630 turns of 0.56 mm enamelled wire must be wound, insulated and held round a 20 mm solenoid tube, over which the finished coil slides. The former stands in a steel frame whose end plates are 44 mm apart and whose legs lie 19 mm above and below the axis; the jacket later moulded round everything is 37.5 mm wide. Two terminal blades have feet 0.8 mm thick that lie 9 mm either side of the centre, 15.5 to 18 mm above the axis, and end 0.8 mm short of one plate; the former must grip them while the wire's ends are soldered on, then bear the moulding and an estimated 140 °C in service, or 180 °C at high voltage, in 16,000 coils a year.

Heat and solder decide the material: PPS with 40% glass stays stiff at 180 °C and insulates. At 16,000 a year it is injection moulded.

A 22.3 mm barrel between 34 mm cheeks gives a window of 5.85 x 39.9 = 233 mm². The copper takes 630 x 0.246 = 155 mm², a fill of 0.66. The bore is 20.2 mm in the middle and widens 0.6° towards both ends, so two core pins can draw out; the barrel stays 0.8 to 1.05 mm thick. The cheeks thin by 0.3 mm to their rims for release, and a 0.5 mm radius strengthens their roots.

One cheek is 1.6 mm thick at the barrel, the other 2.5 mm. The thicker one has an ear 23 mm wide, because the blades' feet lie outside the round cheek. Slots 0.04 mm tighter than the feet grip them. A 0.8 mm slot brings the wire's start up through this cheek, clear of the turns above it.

The model, in CadQuery:

```python
"""Bobbin."""

from math import radians, sqrt, tan
import cadquery as cq

TUBE_D = 20
COIL_L = 55
COIL_BORE = TUBE_D + 0.2
MOULD_DRAFT = 0.6
SLOPE = tan(radians(MOULD_DRAFT))
SKIN = 1.5
YOKE_T = 4
YOKE_H = 46
BOBBIN_L = COIL_L - 2 * (SKIN + YOKE_T)
WINDING_D, WIRE_D, CHEEKS, CHEEK_TAPER = (22.3, 34), 0.56, (1.6, 2.5), 0.3  # the thicker cheek carries the blades
CHEEK_R = 0.5  # where the cheeks meet the barrel
BLADE_OFF = 9
BLADE_T = 0.8
EAR_W = 23
EAR_TOP = YOKE_H / 2 - YOKE_T
TAG_Y = (15.5, 18)
TAG_PRESS = 0.04
LEAD_X = 7
LEAD_SLOT = 0.8


def turned(outline):
    """Revolves an outline of (diameter, z) about Z."""
    points = [(0, outline[0][1]), *((d / 2, z) for d, z in outline), (0, outline[-1][1])]
    return cq.Workplane("XZ").polyline(points).close().revolve(360, (0, 0, 0), (0, 1, 0))


def block(x, y, z):
    """A box between pairs of coordinates."""
    size = [b - a for a, b in (x, y, z)]
    return cq.Workplane("XY").box(*size, centered=False).translate((x[0], y[0], z[0]))


WINDOW = (CHEEKS[0], BOBBIN_L - CHEEKS[1])
EAR_AT = WINDOW[1] + CHEEK_TAPER


def spool():
    (inner, outer), (start, end) = WINDING_D, WINDOW
    body = turned([
        (outer, 0),
        (outer, start - CHEEK_TAPER),
        (inner, start),
        (inner, end),
        (outer, end + CHEEK_TAPER),
        (outer, BOBBIN_L),
    ])
    return body.edges("%CIRCLE").edges(cq.selectors.RadiusNthSelector(0)).fillet(CHEEK_R)


def lead_slot(top):
    """The way out for the wire's start, in the thick cheek."""
    low = sqrt((WINDING_D[0] / 2 + WIRE_D) ** 2 - (LEAD_X - LEAD_SLOT / 2) ** 2)
    return block((-LEAD_X - LEAD_SLOT / 2, LEAD_SLOT / 2 - LEAD_X), (low, top), (WINDOW[1], WINDOW[1] + LEAD_SLOT))


BOBBIN_BORE = [(COIL_BORE + BOBBIN_L * SLOPE, 0), (COIL_BORE, BOBBIN_L / 2), (COIL_BORE + BOBBIN_L * SLOPE, BOBBIN_L)]


def tag_slots():
    return (
        cq.Workplane("XY", origin=(0, 0, EAR_AT))
        .pushPoints([(x, sum(TAG_Y) / 2) for x in (-BLADE_OFF, BLADE_OFF)])
        .rect(BLADE_T - TAG_PRESS, TAG_Y[1] - TAG_Y[0] - TAG_PRESS)
        .extrude(BOBBIN_L - EAR_AT)
    )


result = (
    spool()
    .union(block((-EAR_W / 2, EAR_W / 2), (0, EAR_TOP), (EAR_AT, BOBBIN_L)))
    .cut(tag_slots())
    .cut(turned(BOBBIN_BORE))
    .cut(lead_slot(EAR_TOP))
)
```
